Rain and rinsing water must stay out of a service hatch in a drone's roof. Design the seal between roof and cover.

The opening is a hexagon, 174 mm across flats, with its corners rounded to 12 mm. The flat cover is a hexagon of 206 mm, on the same centre and turned the same way. Six M3 screws hold it, each 96 mm from the centre, opposite the middle of a flat. On each screw a loose round spacer, 6 mm across and 2 mm high, sets the gap between roof and cover. The spacers get lost whenever the hatch is opened in the field, so the seal should keep them in place.

The seal stays on the roof when the cover comes off, and it is reused many times. 100 a year.

The spacers fix the gap at 2 mm, so I start from 3 mm closed-cell foam, which they let squeeze by a third and no more. Self-adhesive sheet stays on the roof, and a flat outline can be cut in one stroke.

The ring is 6 mm wide and follows the opening's edge all round. The screws stand just outside it. At each one the foam grows an ear, 12 mm across, with a 5.5 mm hole that takes the spacer. The spacer only touches the ring's outer line, so the seal keeps its full 6 mm beside every screw. The ears end 102 mm from the centre, inside the cover's edge at 103 mm, so the cover presses on all of the foam.

In holes as wide as the spacers the foam wouldn't grip them, and a spacer that sticks to the wet cover could still come away with it. So the six holes are 0.5 mm narrower than the spacers, and the foam holds each spacer by its rim.

The part in OpenSCAD (millimetres):

```openscad
// Hatch gasket. Its ears keep the spacers that limit its squeeze.

$fn = 96;

ARMS = 6;
ARM_STEP = 60;
FOAM_T = 3;
FOAM_W = 6;
POST_R = 96;
HATCH_FLAT = 87;
CORNER_R = 12;

module at_posts() {
    for (k = [0 : ARMS - 1])
        rotate(k * ARM_STEP) translate([POST_R, 0]) children();
}

module hatch_outline(flat) {
    offset(r = CORNER_R)
        rotate(ARM_STEP / 2)
            circle(r = (flat - CORNER_R) / cos(180 / ARMS), $fn = ARMS);
}

linear_extrude(height = FOAM_T)
    difference() {
        union() {
            hatch_outline(HATCH_FLAT + FOAM_W);
            at_posts() circle(r = FOAM_W);
        }
        at_posts() circle(d = 5.5);  // grips the spacer, 6 across
        hatch_outline(HATCH_FLAT);
    }
```
